- Output shaft of a steering servo: 0.76 N·m at stall, plus 50 N sideways at the tip.
- Heights from the underside of its toothed wheel.
- Driven by twelve teeth, module 0.3, shift +0.5, height 0 to 3.8, 6.6 mm away; ratio 32:12.
- Ball bearings: 6 × 10 × 2.5 from 4.2 up; 3 × 8 × 3 from −8.2 up.
- Horn: 25-tooth spline, 5.9 over 5.3 mm, from 7.7 to 11.3; M3 screw.
- Sensor coupling: takes a 1 mm blade, −9.5 to −8.4, square to the stop feature.
- Case blocks at 4.1 to 5.1 mm radius, −5.2 to −0.3, must stop it at ±100°. Their faces lie 1.05 mm beyond those radii.
- Opposite the stop feature at centre, a wheel's rim comes within 2.26 mm of the axis below −4.2.
- Chamber: 10.18 mm wide.
- 6,000 yearly; handled and exposed at the spline.

Spline, wheel, stop and sensor drive must keep their angles to each other, so they are one piece. Milling the lug, blade and spline from bar would be slow. A metal injection moulded blank brings them, and only the accurate surfaces and the thread are cut.

The 32 teeth are hobbed 4 mm wide and case-hardened, for 0.76 / 0.0048 = 158 N. They are shifted in, so the wheel is 9.9 mm across and clears the chamber by 0.14 mm a side. The hob's path crosses the lug below, so the tooth gaps run on through it.

The lug is 2.1 mm wide and 4.7 high, with R2.5 where it joins the 4.2 mm hub. That hub clears the neighbouring rim by 0.16 mm.

Both journals are ground: 6.002 mm for a light press in the upper bearing, 2.996 to slide into the lower. The M3 thread is 4.2 mm deep. Nickel plating protects the exposed spline. Only that end is plated: 5 µm of nickel would take the lower journal to 3.006 mm, and it would no longer slide into its bearing.

The model, in FreeCAD:

```python
"""Output gear. Z = 0 is the underside of the wheel."""

import math
import FreeCAD as App
import Part
from FreeCAD import Vector

THICK = 12.3
BOSS_H = 31.7
DECK_H = 17.9
CHAMBER_W = 10.3
SEAT_PLAY = 0.1
LEAD_IN = 0.3
EDGE_BREAK = 0.2
STAGES = [(0.15, 10, 32, 0.7), (0.3, 7, 28, 0.8), (0.3, 9, 26, 1.2), (0.3, 9, 26, 2.4), (0.3, 12, 32, 4)]
SHIFTS = [0.5, 0.55, 0.5, 0.5, 0.5]  # pinions are shifted out and wheels in
PRESSURE_ANGLE = 20
BACKLASH = 0.008
WHEEL_GAP = 0.2
THRUST_LAND = 0.1
END_PLAY = 0.05
WHEEL_H = [DECK_H + WHEEL_GAP * (k + 1) + sum(s[3] for s in STAGES[:k]) for k in range(len(STAGES))]
SPLINE_D, SPLINE_ROOT_D, SPLINE_TEETH, SPLINE_FLAT = 5.9, 5.3, 25, 0.15  # standard 25T servo horn spline
SPLINE_TOP_H = 35.3
SPLINE_EDGE = 0.2
HORN_SCREW_D, HORN_TAP_DRILL, HORN_THREAD_DEPTH, HORN_HOLE_DEPTH = 3, 2.5, 4.2, 5.2  # M3 horn screw
UPPER_BEARING, LOWER_BEARING = (6, 10, 2.5), (3, 8, 3)  # open MR106 and 693: bore, outside, width
JOURNAL_PRESS = 0.002
JOURNAL_PLAY = 0.004
OUTPUT_WHEEL_H = WHEEL_H[4]
UPPER_BEARING_H = OUTPUT_WHEEL_H + STAGES[4][3] + WHEEL_GAP
CUP_TOP_H = WHEEL_H[1] - WHEEL_GAP
LOWER_BEARING_H = CUP_TOP_H - LOWER_BEARING[2]
JOURNAL_TOP_H = UPPER_BEARING_H + UPPER_BEARING[2] + SEAT_PLAY
LAND_D, HUB_D = 6.8, 4.2
LUG_W, LUG_HIGH, LUG_R = 2.1, 4.7, 2.5
BLADE_T = 1
BLADE_L = 1.2
BLADE_ROOT_H = LOWER_BEARING_H - THRUST_LAND
ORIGIN, UP = Vector(0, 0, 0), Vector(0, 0, 1)


def wheel_d(stage):
    module, _, count, _ = STAGES[stage]
    return module * (count + 2 * (1 - SHIFTS[stage]))


def root_d(module, count, shift):
    return module * (count + 2 * (shift - 1.25))


def teeth(module, count, shift, tip_d):
    """The outline of a hobbed involute gear, with rounded roots and a tooth on +X."""
    alpha = math.radians(PRESSURE_ANGLE)
    pitch_r, root_r, tip_r = module * count / 2, root_d(module, count, shift) / 2, tip_d / 2
    base_r = pitch_r * math.cos(alpha)
    start_r = math.hypot(base_r, max(pitch_r * math.sin(alpha) - module * (1 - shift) / math.sin(alpha), 0))
    thickness = module * (math.pi / 2 + 2 * shift * math.tan(alpha)) - BACKLASH

    def half(r):
        roll = math.acos(min(base_r / r, 1))
        return thickness / (2 * pitch_r) + math.tan(alpha) - alpha - math.tan(roll) + roll

    def polar(r, angle):
        return Vector(r * math.cos(angle), r * math.sin(angle), 0)

    radii = [start_r + (tip_r - start_r) * (k / 4) ** 1.5 for k in range(5)]
    step, foot = 2 * math.pi / count, half(start_r)
    rising, falling = Part.BSplineCurve(), Part.BSplineCurve()
    rising.interpolate([polar(r, -half(r)) for r in radii])
    falling.interpolate([polar(r, half(r)) for r in reversed(radii)])
    tip = Part.Arc(polar(tip_r, -half(tip_r)), polar(tip_r, 0), polar(tip_r, half(tip_r)))
    root = Part.Arc(polar(start_r, foot), polar(root_r, step / 2), polar(start_r, step - foot))
    tooth = [curve.toShape() for curve in (rising, tip, falling, root)]
    return Part.Face(Part.Wire([edge.rotated(ORIGIN, UP, k * 360 / count) for k in range(count) for edge in tooth]))


def spline_gap():
    """The outline of one gap of the horn's spline, on +X: straight flanks that run out past the tips, and a flat at the root."""
    corners = []
    for side in (-1, 1):
        root = Vector(SPLINE_ROOT_D / 2, side * SPLINE_FLAT / 2, 0)
        tip = App.Rotation(UP, side * 180 / SPLINE_TEETH).multVec(Vector(SPLINE_D / 2, -side * SPLINE_FLAT / 2, 0))
        corners.append((root, root + (tip - root) * 1.2))
    (root_a, out_a), (root_b, out_b) = corners
    return Part.Face(Part.makePolygon([root_a, out_a, out_b, root_b, root_a]))


def output_profile():
    """The turned outlines of the output, as radius and height from the underside of its wheel: journal and hub below the wheel, land, journal and neck above it, spline."""
    stub_r, journal_r = (LOWER_BEARING[0] - JOURNAL_PLAY) / 2, (UPPER_BEARING[0] + JOURNAL_PRESS) / 2
    end, lug_h, wheel_top = BLADE_ROOT_H - BLADE_L, OUTPUT_WHEEL_H - LUG_HIGH, UPPER_BEARING_H - WHEEL_GAP
    neck_r = SPLINE_ROOT_D / 2 - END_PLAY
    below = [(stub_r - LEAD_IN, end), (stub_r, end + LEAD_IN), (stub_r, CUP_TOP_H), (HUB_D / 2, CUP_TOP_H), (HUB_D / 2, lug_h)]
    above = [(LAND_D / 2, wheel_top), (LAND_D / 2, UPPER_BEARING_H), (journal_r, UPPER_BEARING_H),
             (journal_r, JOURNAL_TOP_H - THRUST_LAND), (neck_r, JOURNAL_TOP_H), (neck_r, BOSS_H)]
    horn = [(SPLINE_D / 2, BOSS_H), (SPLINE_D / 2, SPLINE_TOP_H - SPLINE_EDGE), (SPLINE_D / 2 - SPLINE_EDGE, SPLINE_TOP_H)]
    return [[(r, height - OUTPUT_WHEEL_H) for r, height in corners] for corners in (below, above, horn)]


def turned(corners):
    """The solid turned from an outline, closed along the axis."""
    points = [(0, corners[0][1]), *corners, (0, corners[-1][1]), (0, corners[0][1])]
    return Part.Face(Part.makePolygon([Vector(r, 0, z) for r, z in points])).revolve(ORIGIN, UP, 360)


def lug_outline():
    """The hub under the output's wheel, and the rib on it that meets the stops."""
    y = LUG_W / 2 + LUG_R
    x = math.sqrt((HUB_D / 2 + LUG_R) ** 2 - y ** 2)
    angle = math.degrees(math.atan2(y, x))
    corners = [Vector(x, -LUG_W / 2, 0), Vector(THICK / 2, -LUG_W / 2, 0), Vector(THICK / 2, LUG_W / 2, 0), Vector(x, LUG_W / 2, 0)]
    edges = Part.makePolygon(corners).Edges
    edges.append(Part.makeCircle(LUG_R, Vector(x, y, 0), UP, 180 + angle, 270))
    edges.append(Part.makeCircle(HUB_D / 2, ORIGIN, UP, angle, 360 - angle))
    edges.append(Part.makeCircle(LUG_R, Vector(x, -y, 0), UP, 90, 180 - angle))
    return Part.Face(Part.Wire(edges))


module, _, count, wheel_t = STAGES[4]
below, above, horn = output_profile()
end, spline_from, top = below[0][1], BOSS_H - OUTPUT_WHEEL_H, horn[-1][1]

# the wheel, with teeth that run on through the lug
wheel = teeth(module, count, -SHIFTS[4], wheel_d(4)).extrude(Vector(0, 0, wheel_t + LUG_HIGH))
wheel.translate(Vector(0, 0, -LUG_HIGH))

# the stop lug
lug = lug_outline().extrude(Vector(0, 0, LUG_HIGH))
chamber = Part.makeCylinder(CHAMBER_W / 2, LUG_HIGH).cut(lug)
chamber.translate(Vector(0, 0, -LUG_HIGH))
wheel = wheel.cut(chamber)

# the spline, with a tooth on +X
step = 360 / SPLINE_TEETH
gap = spline_gap().extrude(Vector(0, 0, top - spline_from))
gap.translate(Vector(0, 0, spline_from))
spline = turned(horn).cut([gap.rotated(ORIGIN, UP, k * step) for k in range(SPLINE_TEETH)])
spline.rotate(ORIGIN, UP, step / 2)

gear = wheel.fuse([turned(below), turned(above), spline])

# the blade that drives the sensor
for x in (-BLADE_T / 2 - HUB_D, BLADE_T / 2):
    gear = gear.cut(Part.makeBox(HUB_D, HUB_D, BLADE_L, Vector(x, -HUB_D / 2, end)))

# thread for the horn screw
gear = gear.cut(Part.makeCylinder(HORN_SCREW_D / 2, HORN_THREAD_DEPTH, Vector(0, 0, top - HORN_THREAD_DEPTH)))
gear = gear.cut(Part.makeCylinder(HORN_TAP_DRILL / 2, HORN_HOLE_DEPTH, Vector(0, 0, top - HORN_HOLE_DEPTH)))
gear = gear.cut(Part.makeCone(HORN_SCREW_D / 2, HORN_SCREW_D / 2 + EDGE_BREAK, EDGE_BREAK, Vector(0, 0, top - EDGE_BREAK)))

result = gear.removeSplitter()
Part.show(result)
```
